A toothed wheel turns a shaft that also slides up through it. Friction on key and shaft tries to carry the wheel along, and this part keeps it down. Datum: the shaft's axis, z = 0 at the underside of a fixed plate above the wheel.

- Plate: 10 mm steel S235 with a 75 mm bore, at the end of an arm 50 mm wide. The shaft's axis is 195 mm from the arm's root.
- Wheel: steel, its flat top at z = -2, turning at 2.2 degrees a second. It may rise by a few tenths at most.
- Key slot: open at the wheel's top, out to radius 36.7; the key must not climb out.
- Shaft: 64.9 mm, rises 200 mm through the plate. Other bearings guide it, so it must not touch here.
- Upward drag at key and bore: (2 x 90 N m / 29 mm + 1.3 kN of belt pull) x 0.15 = 1.1 kN.
- A sensor in the plate watches a 14 mm hole in the wheel at radius 56. Keep within radius 49.
- Little chance to grease it; 20 a year.

What is needed is a thin rubbing face between a steel wheel and a steel plate. Bronze CuSn12 runs on steel at this crawl without seizing, even when nearly dry. The bush is turned and bored from cast tube.

A flange 1.8 mm thick fills the 2 mm gap but for 0.2 mm, which is all that the wheel could rise under a stiff plate. The drag presses the flange against the plate, so the press fit only has to keep the bush from dropping. Its sleeve is 0.06 mm oversize in the 75 mm bore and as long as the plate is thick, with a chamfer to start it.

The flange is 90 mm across. It ends 4 mm short of the sensing hole and covers the key slot, so the key stays in. On its ring from 66 to 90 mm, 2,940 mm², 1.1 kN make less than 0.4 MPa.

The 66 mm bore leaves the shaft about 0.5 mm all round, so this bush never becomes an extra guide.

The plate as drawn is not stiff enough, so the wheel is not kept down. 1.1 kN at 195 mm bends its 50 x 10 mm arm up by 3 mm, where a few tenths are allowed, and stresses its root to 257 MPa, above the 235 MPa at which S235 yields. Before it is made, the plate must become 25 mm thick: it then gives about 0.2 mm at 41 MPa, and the wheel rises about 0.4 mm in all. The plate's screws, the sensor and the shaft of the motor on the plate must then reach 15 mm further; the bush can stay as it is.

The part in build123d (millimetres):

```python
"""Keeper bush."""

from build123d import *

SHAFT_D = 65
GUIDE_BORE = 75
CUT = Mode.SUBTRACT
PLANES = {"X": Plane.YZ, "Y": Plane.XZ, "Z": Plane.XY}
CENTRE = ((0, 0),)


def pad(sketch, a, b, axis="Z", mode=Mode.ADD):
    """Extrudes a sketch from a to b along the axis."""
    low, high = sorted((a, b))
    plane = PLANES[axis].offset(-high if axis == "Y" else low)
    extrude(plane * sketch, high - low, dir=plane.z_dir, mode=mode)


def outline(points):
    """A closed outline; a third number rounds that corner."""
    with BuildSketch(mode=Mode.PRIVATE) as s:
        with BuildLine():
            Polyline(*[p[:2] for p in points], close=True)
        make_face()
        for p in points:
            if len(p) > 2:
                fillet(s.vertices().sort_by_distance((p[0], p[1], 0))[0], p[2])
    return s.sketch


def rod(d, a, b, at=CENTRE, axis="Z", mode=Mode.ADD):
    with BuildSketch(mode=Mode.PRIVATE) as s:
        with Locations(*at):
            Circle(d / 2)
    pad(s.sketch, a, b, axis, mode)


def drill(d, a, b, at=CENTRE, axis="Z"):
    rod(d, a, b, at, axis, CUT)


def turned(profile, at=Location(), mode=Mode.ADD, arc=360):
    """Revolves an outline of (r, z) about the place's z."""
    revolve(at * (Plane.XZ * outline(profile)), Axis.Z.located(at), arc, mode=mode)


with BuildPart() as p:
    turned([(0, -1.8), (45, -1.8), (45, 0), (GUIDE_BORE / 2 + 0.03, 0), (GUIDE_BORE / 2 + 0.03, 9), (GUIDE_BORE / 2 - 0.5, 10), (0, 10)])
    drill(SHAFT_D + 1, -2, 10)

result = p.part
```
